Requirements for the seat between a small sweeper's rear axle and its frame, one on each side (400 a year). Positions are from the axle's centreline, the machine's middle and the road.

- The axle has a flat pad on each side, facing up at 160 mm above the road. It is 96 mm long and 36 wide, and centred 250 mm from the middle.
- Two M10 bolts per pad, 72 mm apart along the machine, come from below.
- The frame offers a 4 mm upright steel plate whose inner face is 286 mm from the middle. It has an opening for the axle up to 157 mm high.
- Load on each pad: 1.2 kN standing, about 3 kN over an edge.
- Drive torque tries to turn the axle with up to 160 Nm, shared by both seats.
- A litter hopper passes overhead from 225 mm up, as far out as 260 mm.
- Wet, gritty surroundings.

An angle does this job: a foot on the axle's pad and an upright against the frame plate. It is laser cut from 6 mm S235, bent once with an 8 mm inside radius, welded in and powder coated with the frame.

The foot is 56 mm wide and covers the whole pad. Its bolt line lies 30 mm from the upright, so 3 kN bends it with 90 Nm. Over a length of 104 mm the section modulus is 624 mm³, and the stress 144 MPa, against a yield of 235.

The same 104 mm spreads the load along the thin plate, right above the axle's opening. The upright is 70 high and lies flat on that plate, outside the hopper's path.

Half of 160 Nm over the 72 mm bolt pitch is 1.1 kN a bolt, which is little for M10. The holes are 11 mm, so the axle can be lined up before the nuts are tightened.

The model, in build123d:

```python
"""Axle saddle. The origin lies on top of the axle's pad, midway between its two bolts: 250 from the machine's middle and 160 above the road.
x runs along the machine, y points outward to the frame plate, and z up."""

import math
from build123d import *

LEFT, RIGHT = SIDES = (-1, 1)
CLEAR = {3: 3.4, 4: 4.5, 5: 5.5, 6: 6.6, 8: 9, 10: 11}  # clearance holes; a hole at the screw's own size is tapped
PLATE_Y = 286
SADDLE_T = 6
SADDLE_Y = 250
SADDLE_PITCH = 72


def outline(points, grow=0):
    """A closed outline through (x, y) corners; a third number rounds that corner. grow moves the whole outline outward."""
    if sum(a[0] * b[1] - a[1] * b[0] for a, b in zip(points, points[1:] + points[:1])) < 0:
        points = points[::-1]
    bends = []
    for before, (x, y, *radius), after in zip(points[-1:] + points, points, points[1:] + points[:1]):
        a, b = (Vector(x, y) - Vector(before[:2])).normalized(), (Vector(after[:2]) - Vector(x, y)).normalized()
        corner, turn = Vector(x, y) + Vector((a + b).Y, -(a + b).X) * (grow / (1 + a.dot(b))), math.atan2(a.cross(b).Z, a.dot(b))
        cut = max(radius[0] + grow * math.copysign(1, turn), 0) * math.tan(abs(turn) / 2) if radius else 0
        bends.append((corner - a * cut, corner + b * cut, a))
    with BuildSketch() as sketch:
        with BuildLine():
            for (start, end, way), following in zip(bends, bends[1:] + bends[:1]):
                if (end - start).length > 1e-6:
                    TangentArc(start, end, tangent=way)
                if (following[0] - end).length > 1e-6:
                    Line(end, following[0])
        make_face()
    return sketch.sketch


def folded(points, t, radius=None):
    """The section of a bent sheet: points run along one face, and the metal lies to their left."""
    radius, line = radius or t, [Vector(p) for p in points]
    ways = [(b - a).normalized() for a, b in zip(line, line[1:])]
    near, far = [], []
    for p, a, b in zip(line, [ways[0], *ways], [*ways, ways[-1]]):
        q, turn = p + Vector(-(a + b).Y, (a + b).X) * (t / (1 + a.dot(b))), a.cross(b).Z
        near.append((p.X, p.Y, radius + t * (turn > 0))[:3 if a is not b else 2])
        far.append((q.X, q.Y, radius + t * (turn < 0))[:3 if a is not b else 2])
    return outline(near + far[::-1])


reach = PLATE_Y - SADDLE_Y
with BuildPart() as saddle:
    extrude(Plane.YZ * folded([(-20, 0), (reach, 0), (reach, 70)], SADDLE_T, 8), 52, both=True)
    with Locations([(end * SADDLE_PITCH / 2, 0) for end in SIDES]):
        Hole(CLEAR[10] / 2, 8)

result = saddle.part
```
